It closes the belt room on the side of a robot's wrist and holds the outer end of a belt-driven shaft. Datum: that shaft's axis at the joint face; x along the arm, y across, z outward.
- Joint land: 18 mm wide; its outline is two arcs, radius 93 at x 0 and 62 at x −284, with their tangents.
- M6 threads at radius 84, ±24° and ±72°; at x −50, −125, −200, −275 with y ±78.5, 70.4, 62.2, 54.0; at radius 53 round x −284, 152° and 208°.
- 6 mm dowels, 6 proud, at x 84 and −337. Their distance scatters by ±0.1 mm.
- Belts and pulleys reach z 37, within 42 mm of the x axis, or 30 mm beyond x −120.
- Shaft bearing, 32 mm outside, z 38 to 48, up to 600 N. The cover must lift off it.
- Hose clamp with an M10 × 12 stud at x −118.
- Oil mist stays out.
- 400 a year.

The rounded hollow form with a bearing seat suits a sand casting in A356 over one core. The joint face, seat and dowel features are then milled.

The room inside is 39 mm high, 2 mm above the pulleys. The roof is 16 mm thick, which takes the bearing seat: 32.02 mm, 9 deep, a sliding fit so that the cover lifts off.

The dowel near the bearing fits a 6.02 mm hole and sets the seat's place. The far one stands in a slot 6.1 wide and 7.1 long. That gives 0.55 mm either way along the line, so the scatter between dowels never jams the cover, yet it can't turn.

A 2 × 1.2 mm groove for a 1.5 mm seal cord runs inside the screws and dowels. The 14 M6 screws sit in 18 mm pockets on a 14 mm flange. The top has the clamp's M10 thread, which goes right through and is sealed with thread locker, and an M14 thread for a plug over the shaft.

CAD program (CadQuery, mm):

```python
"""Belt cover."""

import math
import cadquery as cq

STOCK = 3
LEAD_IN = 0.8
CLOSE = 0.02
CLEAR_M6 = 6.6
OIL_PLUG = 14  # DIN 906 M14 x 1.5
GROOVE_WIDE = 2
GROOVE_DEEP = 1.2


def polar(radius, angle, centre=(0, 0)):
    return centre[0] + radius * math.cos(math.radians(angle)), centre[1] + radius * math.sin(math.radians(angle))


def pear(radius, length, far_radius, z=0):
    """Two circles and their tangents: one at the origin, the other length toward -x."""
    angle, far = 90 + math.degrees(math.asin((radius - far_radius) / length)), (-length, 0)
    near_arc = [polar(radius, a) for a in (-angle, 0, angle)]
    far_arc = [polar(far_radius, a, far) for a in (angle, 180, -angle)]
    return (
        cq.Workplane("XY", origin=(0, 0, z))
        .moveTo(*near_arc[0])
        .threePointArc(near_arc[1], near_arc[2])
        .lineTo(*far_arc[0])
        .threePointArc(far_arc[1], far_arc[2])
        .close()
    )


BELT_JOINT = 145
BELT_LID = 200
BELT_CASE = (93, 284, 62)
BELT_RIM = 18
BELT_SCREWS = (
    [polar(BELT_CASE[0] - BELT_RIM / 2, a) for a in (-72, -24, 24, 72)]
    + [
        (x, side * (BELT_CASE[0] - BELT_RIM / 2 + x * (BELT_CASE[0] - BELT_CASE[2]) / BELT_CASE[1]))
        for x in (-50, -125, -200, -275)
        for side in (-1, 1)
    ]
    + [polar(BELT_CASE[2] - BELT_RIM / 2, a, (-BELT_CASE[1], 0)) for a in (152, 208)]
)
BELT_DOWELS = [(BELT_CASE[0] - BELT_RIM / 2, 0), (BELT_RIM / 2 - BELT_CASE[1] - BELT_CASE[2], 0)]
BELT_DOWEL_D = 6


def belt_case(inset=0, rear_inset=None, z=0):
    return pear(BELT_CASE[0] - inset, BELT_CASE[1], BELT_CASE[2] - (rear_inset or inset), z)


LID_HIGH, LID_FLANGE, LID_SEAL = BELT_LID - BELT_JOINT, 14, BELT_RIM - 3
LID_BEARING = 39  # a sliding seat, so that the cover lifts off
HOSE_CLAMP, LID_PLUG = (-118, 0, LID_HIGH), LID_HIGH + 3
LID_DOWEL_DEEP, LID_SLOT_WIDE, LID_SLOT_SHIFT = 7, BELT_DOWEL_D + 0.1, 0.5


def belt_cover_outside():
    sections = ((-STOCK, 0, 0), (13, 2, 2), (29, 10, 8), (44, 23, 17), (LID_HIGH, 40, 28))
    cast = cq.Workplane(obj=cq.Solid.makeLoft([belt_case(a, b, z).val() for z, a, b in sections]))
    pad_high = LID_PLUG - LID_HIGH + 1
    name_pad = (
        cq.Workplane("XY", origin=(-217.5, 0, LID_HIGH - 1))
        .placeSketch(cq.Sketch().rect(145, 52).vertices().fillet(6))
        .extrude(pad_high, taper=15)
    )
    plug_pad = cq.Workplane("XY", origin=(0, 0, LID_HIGH - 1)).circle(20).extrude(pad_high, taper=15)
    return cast.union(name_pad).union(plug_pad)


def belt_cover_rooms():
    sections = [belt_case(BELT_RIM, z=-STOCK - 1).val(), belt_case(34, 25, LID_BEARING).val()]
    cores = cq.Workplane(obj=cq.Solid.makeLoft(sections)).edges(">Z").fillet(2)
    return cores.union(cq.Workplane("XY", origin=(0, 0, LID_BEARING - 1)).circle(13).extrude(12))


cover = belt_cover_outside().cut(belt_cover_rooms())
below = cq.Workplane("XY", origin=(-125, 0, -10)).box(600, 300, 10, centered=(True, True, False))
cover = cover.cut(below)

# seal groove
groove = (
    belt_case(LID_SEAL - GROOVE_WIDE / 2)
    .extrude(GROOVE_DEEP)
    .cut(belt_case(LID_SEAL + GROOVE_WIDE / 2).extrude(GROOVE_DEEP))
)
cover = cover.cut(groove)

# dowel slot
slot = (
    cq.Workplane("XY")
    .center(*BELT_DOWELS[1])
    .slot2D(LID_SLOT_WIDE + 2 * LID_SLOT_SHIFT, LID_SLOT_WIDE)
    .extrude(LID_DOWEL_DEEP)
)
cover = cover.cut(slot)

# input shaft bearing
r = (32 + CLOSE) / 2
bearing_seat = (
    cq.Workplane("XZ")
    .polyline([
        (0, LID_BEARING + 9),
        (r, LID_BEARING + 9),
        (r, LID_BEARING + LEAD_IN),
        (r + LEAD_IN, LID_BEARING),
        (r + LEAD_IN, LID_BEARING - STOCK - 1),
        (0, LID_BEARING - STOCK - 1),
    ])
    .close()
    .revolve(360, (0, 0, 0), (0, 1, 0))
)
cover = cover.cut(bearing_seat)

# screws and screw pockets
screws = cq.Workplane("XY").pushPoints(BELT_SCREWS).circle(CLEAR_M6 / 2).extrude(LID_FLANGE + 1)
pockets = cq.Workplane("XY", origin=(0, 0, LID_FLANGE)).pushPoints(BELT_SCREWS).circle(9).extrude(40)
cover = cover.cut(screws).cut(pockets)

# clamp
cover = cover.cut(cq.Workplane("XY", origin=HOSE_CLAMP).circle(5).extrude(-20))

# dowel, drilled and reamed
r, drill, deep = (BELT_DOWEL_D + CLOSE) / 2, BELT_DOWEL_D - 0.2, LID_DOWEL_DEEP + 0.5
dowel = (
    cq.Workplane("XZ")
    .polyline([
        (0, -1),
        (r, -1),
        (r, LID_DOWEL_DEEP),
        (drill / 2, LID_DOWEL_DEEP),
        (drill / 2, deep),
        (0, deep + 0.3 * drill),
    ])
    .close()
    .revolve(360, (0, 0, 0), (0, 1, 0))
    .translate((*BELT_DOWELS[0], 0))
)
cover = cover.cut(dowel)

# plug
cover = cover.cut(cq.Workplane("XY", origin=(0, 0, LID_PLUG)).circle(OIL_PLUG / 2).extrude(-12))

result = cover
```
